Hot air leaves a demolition machine through its rear wall, straight from the fins of an oil cooler. Something has to keep rubble off those fins without choking the two fans.

Datum is the centre of the wall's air window.

- The window is 304 mm wide and 166 high, in 3 mm sheet. The cover lies on the outside.
- Four M8 bolts at x = ±165, z = ±70 pass through cover and wall into the cooler, and also hold the cooler, which weighs 8 kg.
- At least 65 % of the window must stay open.
- Lumps of 20 mm and over must stay out.
- Knocks from debris, rain and wet concrete dust; hands touch the outer face.
- 150 a year.

At 150 a year a laser-cut sheet beats a pressed or woven guard, which would need a tool or a frame. It is 1.9 mm mild steel, zinc plated, because paint would build up on so many thin webs.

Upright hexagons, 17.5 mm wide and 30.5 high, stop a 20 mm lump and leave webs of about 2.4 mm. Staggered rows let each web brace the next, where plain slots would leave long bars to bend. There are 87 openings of 429 mm², together 37,300 mm², or 74 % of the window.

The pattern ends just inside the window, so no opening is wasted over the wall. The sheet is 350 × 190 mm, which leaves a solid border for the four 9 mm bolt holes. The program draws every edge sharp: those of the outer face must be broken by about 0.3 mm for hands, after cutting and before plating.

The part in CadQuery (millimetres):

```python
"""Rear grille. The origin lies 512 below the centre of the air window; x runs across, y up (the brief's z), and z out from the wall."""

import cadquery as cq

T2 = 1.9
CLEAR = {3: 3.4, 4: 4.5, 5: 5.5, 6: 6.6, 8: 9, 10: 11, 12: 13.5, 16: 17.5}
GRILLE_Z, GRILLE_SIZE = 512, (350, 190)
GRILLE_SCREWS = [(x, GRILLE_Z + z) for x in (-165, 165) for z in (-70, 70)]


def holes(diameter, points):
    """Cutters for round holes."""
    return cq.Workplane("XY").pushPoints(points).circle(diameter / 2).extrude(T2)


def honeycomb(pitch, row_pitch, columns, rows, z):
    """Cutters for staggered rows of upright hexagons."""
    half, tip = pitch / 2 - 1.25, 0.3 * pitch
    top = (row_pitch + tip) / 2 - 1
    hexagon = (
        cq.Workplane("XY")
        .polyline([(0, -top), (half, tip - top), (half, top - tip), (0, top), (-half, top - tip), (-half, tip - top)])
        .close()
        .extrude(T2)
        .val()
    )
    centres = [((k - (columns - 1 - row % 2) / 2) * pitch, z + (row - (rows - 1) / 2) * row_pitch) for row in range(rows) for k in range(columns - row % 2)]
    return cq.Workplane("XY").pushPoints(centres).eachpoint(lambda loc: hexagon.moved(loc))


grille = (
    cq.Workplane("XY")
    .center(0, GRILLE_Z)
    .rect(*GRILLE_SIZE)
    .extrude(T2)
    .edges("|Z")
    .fillet(8)
    .cut(honeycomb(20, 26.5, 15, 6, GRILLE_Z))
    .cut(holes(CLEAR[8], GRILLE_SCREWS))
)

result = grille
```
